Any leak past the final filter blows unfiltered air at a person on the way into a cleanroom. This part seals the filter to its seat.

Taking the filter's middle as datum, the frame measures 760 x 610 mm, with a flat back face 20 mm wide whose outer edge is rounded by 1.5 mm. The steel seat faces it and has an air opening of 724 x 574 mm. Ten clamps pull the frame toward the seat and stop when 4 mm is left between them. The seat is a welded sheet part, so allow for the gap being up to 1 mm larger in places.

The pressure across the filter reaches 400 Pa before it is changed, and tends to lift it off the seat. The filter is fitted from the chamber, by hand and upright, so the seal must travel on the frame. Air temperature is 5 to 40 °C. Yearly need: 800.

What counts here is an unbroken line of contact on a seat that is not quite flat. I use closed-cell foam, die cut in one piece so that no corner has a joint, and bond it to the filter's frame so that it goes in with the filter.

It is 6 mm thick. At the clamps' 4 mm stop it is squeezed by 2/6 = 33%. Where the seat lies 1 mm further away it is still squeezed by 1/6 = 17%, while foam of 5 mm would only just touch there.

The outline is 756 x 606 mm, 2 mm inside the frame's edge, which keeps the foam off the rounded corner and on the flat. The band is 10 mm wide. Its inner edge then lies 6 mm outside the air opening, so a filter that is set a few millimetres off centre still seals, and no foam hangs in the air stream.

The model, in CadQuery:

```python
"""HEPA gasket."""

import cadquery as cq

HEPA_W = 760
HEPA_H = 610
HEPA_GASKET = (HEPA_W - 4, HEPA_H - 4)
HEPA_GASKET_W = 10
HEPA_GASKET_T = 6

opening = (
    cq.Workplane("XY")
    .rect(*[side - 2 * HEPA_GASKET_W for side in HEPA_GASKET])
    .extrude(HEPA_GASKET_T)
    .edges("|Z")
    .fillet(4)
)

result = (
    cq.Workplane("XY")
    .rect(*HEPA_GASKET)
    .extrude(HEPA_GASKET_T)
    .edges("|Z")
    .fillet(2)
    .cut(opening)
)
```
